- Inner layer of a thick acrylic magnifying lens. The rest is moulded over it in a second mould, which must hold the core in place.
- Datum: centre of the lens, at mid-height of its rim.
- Finished lens: 138 mm across, rim 3 mm thick. Over the middle 128 mm the upper face has a radius of 620 mm and peaks at z 4.8; the lower has 205 mm and reaches z -11.7. A strong spot, 25 mm across at y 50, stands 2.2 mm above the upper face.
- The second shot enters at a flat on the rim, at y 67.5, and must reach both sides.
- No shot may be thicker than 6 mm.
- Only the middle 128.6 mm is seen through; no boundary may show there.
- 100,000 a year.

The lens is 16.6 mm thick in the middle, so with 6 mm a shot it takes three layers: this core, and one over each side. The core is injection moulded in the same acrylic, so that the layers fuse and light passes without a visible boundary. Its own sink marks are covered.

The lens bulges mostly downward, and the core follows. Its lower face has a radius of 350 mm and its upper face is slightly hollow, at 2200 mm. That makes it 5.97 mm thick in the middle and leaves 5.2 mm above and 5.3 mm below. Under the spot the upper layer is about 4.8 mm.

At its edge, 130 mm across, the core is 1 mm thick, so the second shot has 1 mm above and below to flow through.

Five tabs, 8 mm wide and as thick as the rim, reach out to 138 mm, where the second mould grips them. They start at a radius of 64.5 mm, just out of view, and none lies at the flat.

The model, in CadQuery:

```python
"""Lens core."""

from math import copysign, sqrt
import cadquery as cq

HEAD_H = 19
HEAD_SCREWS = 5
LENS_R = 69
OPTIC_R = 64
LENS_RIM = 3
CORE_R, CORE_RIM, CORE_UPPER, CORE_LOWER, CORE_TAB_W = 65, 1, -2200, 350, 8
SCREW_ANGLES = [360 / HEAD_SCREWS * (k + 0.5) for k in range(HEAD_SCREWS)]


def sag(curve, r):
    return curve - copysign(sqrt(curve**2 - r**2), curve)


def optic(r, rim, upper, lower):
    """Two spherical faces over the aperture (a negative radius is hollow), and a flat rim out to r."""
    half = rim / 2
    top, bottom = half + sag(upper, OPTIC_R), -half - sag(lower, OPTIC_R)
    mid = OPTIC_R / 2
    return (
        cq.Workplane("XZ")
        .moveTo(0, top)
        .threePointArc((mid, top - sag(upper, mid)), (OPTIC_R, half))
        .lineTo(r, half)
        .lineTo(r, -half)
        .lineTo(OPTIC_R, -half)
        .threePointArc((mid, bottom + sag(lower, mid)), (0, bottom))
        .close()
        .revolve(360, (0, 0, 0), (0, 1, 0))
    )


# the second mould grips these tabs
tabs = (
    cq.Workplane("XY")
    .polarArray(LENS_R, 90 + SCREW_ANGLES[0], 360, HEAD_SCREWS)
    .rect(2 * (LENS_R - OPTIC_R - 0.5), CORE_TAB_W)
    .extrude(LENS_RIM / 2, both=True)
)

core = (
    optic(CORE_R, CORE_RIM, CORE_UPPER, CORE_LOWER)
    .union(tabs)
    .intersect(cq.Workplane("XY").circle(LENS_R).extrude(HEAD_H, both=True))
)

result = core
```
